This part carries a cart's driven wheel on its suspension arm, so that the gearbox behind the arm sees torque only. Quantity: 300 a year, two per cart. Distances run outward from the arm's outer face.

- Arm: 8 mm plate, bore 50 H7, four M8 threads on a circle of 82.
- Gearbox: on the arm's inner face, with a pilot that enters the same bore by 3 mm. Its four M5 screws come from outside, on a circle of 70, 45° from the M8.
- Bearings: two 6204 (47 x 14), the first starting at 28, the second 6 further out. The axle's collar, 28 across, runs inside as far as 28.
- Wheel: a cup of 124 bore, open from 47, with its bottom at 68. It loads the axle at 69.5 with up to 1,100 N over a sill.

Dry indoor use; the bearings are sealed.

Both bearings must line up with each other and with the gearbox. A turned part does that: one straight 47 seat, bored from the outer end, and a spigot that centres in the arm. The spigot is 4 long; with the gearbox's 3 it leaves 1 in the 8 mm plate.

The barrel is 58 across and 66 long, so it ends 2 before the cup's bottom. A 41 bore leaves a 3 mm shoulder for the inner bearing, and a circlip groove at 62 holds the outer one. At its root the barrel sees 1,100 N x 59.5 mm, under 5 MPa, so 6061-T6 is strong enough and light.

The screws set the flange. M5 heads on the 70 circle just clear the barrel, and M8 heads on the 82 circle reach a radius of 47.5, hence 98 across. It is 10 thick.

CAD program (CadQuery, mm):

```python
"""Housing."""

import cadquery as cq

PLATE = 8
ARM_Y = 190
BEARING_D = 47
BEARING_W = 14
COLLAR_L = 30
AXLE_Y = 196
SPACER_L = 6
BEARING_Y = (AXLE_Y + COLLAR_L, AXLE_Y + COLLAR_L + BEARING_W + SPACER_L)
PILOT_D = 50
FACE_PCD = 70
HOUSING_D, HOUSING_L, FLANGE_D, FLANGE_T, FLANGE_PCD, SPIGOT_L, HOUSING_BORE = 58, 66, 98, 10, 82, 4, 41
SEAT_Z = BEARING_Y[0] - ARM_Y - PLATE
CIRCLIP_Z = SEAT_Z + 2 * BEARING_W + SPACER_L
CIRCLIP_D = 49.5
CIRCLIP_GROOVE = 1.85
LEAD_IN = 0.5
ROOT_FILLET = 0.8
CLEAR = {3: 3.4, 4: 4.5, 5: 5.5, 6: 6.6, 8: 9}  # ISO 273 medium


def make_housing():
    r, flange, pilot, seat, bore, c = HOUSING_D / 2, FLANGE_D / 2, PILOT_D / 2 - 0.015, BEARING_D / 2, HOUSING_BORE / 2, LEAD_IN
    body = (
        cq.Workplane("XZ")
        .moveTo(bore, -SPIGOT_L)
        .lineTo(pilot - c, -SPIGOT_L)
        .lineTo(pilot, c - SPIGOT_L)
        .lineTo(pilot, 0)
        .lineTo(flange, 0)
        .lineTo(flange, FLANGE_T - c)
        .lineTo(flange - c, FLANGE_T)
        .lineTo(r + ROOT_FILLET, FLANGE_T)
        .tangentArcPoint((r, FLANGE_T + ROOT_FILLET), relative=False)
        .lineTo(r, HOUSING_L - c)
        .lineTo(r - c, HOUSING_L)
        .lineTo(seat + c, HOUSING_L)
        .lineTo(seat, HOUSING_L - c)
        .lineTo(seat, SEAT_Z)
        .lineTo(bore, SEAT_Z)
        .close()
        .revolve(360, (0, 0, 0), (0, 1, 0))
    )
    groove = cq.Workplane("XY", origin=(0, 0, CIRCLIP_Z)).circle(CIRCLIP_D / 2).extrude(CIRCLIP_GROOVE)
    flange_holes = cq.Workplane("XY").polarArray(FLANGE_PCD / 2, 0, 360, 4).circle(CLEAR[8] / 2).extrude(FLANGE_T)
    face_holes = cq.Workplane("XY").polarArray(FACE_PCD / 2, 45, 360, 4).circle(CLEAR[5] / 2).extrude(FLANGE_T)
    return body.cut(groove).cut(flange_holes).cut(face_holes)


result = make_housing()
```
